Needed: the hub of a small bell crank in switchgear, 6,000 a year. It joins two plates into one lever and carries the bearing.

- Datum: the hub's middle, on the pivot axis.
- Two steel plates, 5 mm thick with 22 mm holes, are welded on with their inner faces 11 mm apart.
- The pivot is a fixed 12 mm pin between two brackets whose inner faces are 26.5 mm apart.
- It runs on two bought dry bushes, 12 x 14 x 12 mm, pressed in from the ends.
- Between the plates, a link 23 mm across moves straight up and down, its axis 29.4 mm from the datum, and must clear the hub.
- Load 2,050 N across the axis; 10,000 swings of 23°.
- No lubrication in service.

The plates set the form: a middle land 11 mm wide with a seat on each side. The land is 25 mm across, the size of the bar as bought, so only the seats are turned. They are 21.8 mm across, which leaves shoulders 1.6 mm high to square the plates, and the land clears the moving link by 5.4 mm.

Each seat is 7.5 mm long. The plate covers 5 mm, and the other 2.5 mm gives the weld its corner. Overall length is 26 mm, so the crank floats 0.25 mm at each bracket.

S355 is chosen because it welds without cracking. The heat draws the bore out of round, so it is reamed to 14 mm after welding. The two bushes then share the load at 2,050 / (2 x 12 x 12) = 7.1 MPa.

The model, in CadQuery:

```python
"""Crank hub. Z is the pivot axis; the origin lies on one end face, so the datum, the hub's middle, is at z = 13."""

import cadquery as cq

CUT_PLAY = 0.2
TIE_T = 10
ARM_GAP = TIE_T + 1
HUB_D = 22
HUB_BORE = 14
HUB_L = 26
ARM_SHOULDER = 3


def make_crank_hub():
    seat = HUB_D - CUT_PLAY
    shoulder = (
        cq.Workplane("XY", origin=(0, 0, (HUB_L - ARM_GAP) / 2))
        .circle((HUB_D + ARM_SHOULDER) / 2)
        .extrude(ARM_GAP)
    )
    return (
        cq.Workplane("XY")
        .circle(seat / 2)
        .extrude(HUB_L)
        .union(shoulder)
        .faces(">Z")
        .workplane(origin=(0, 0, HUB_L))
        .hole(HUB_BORE)
    )


result = make_crank_hub()
```
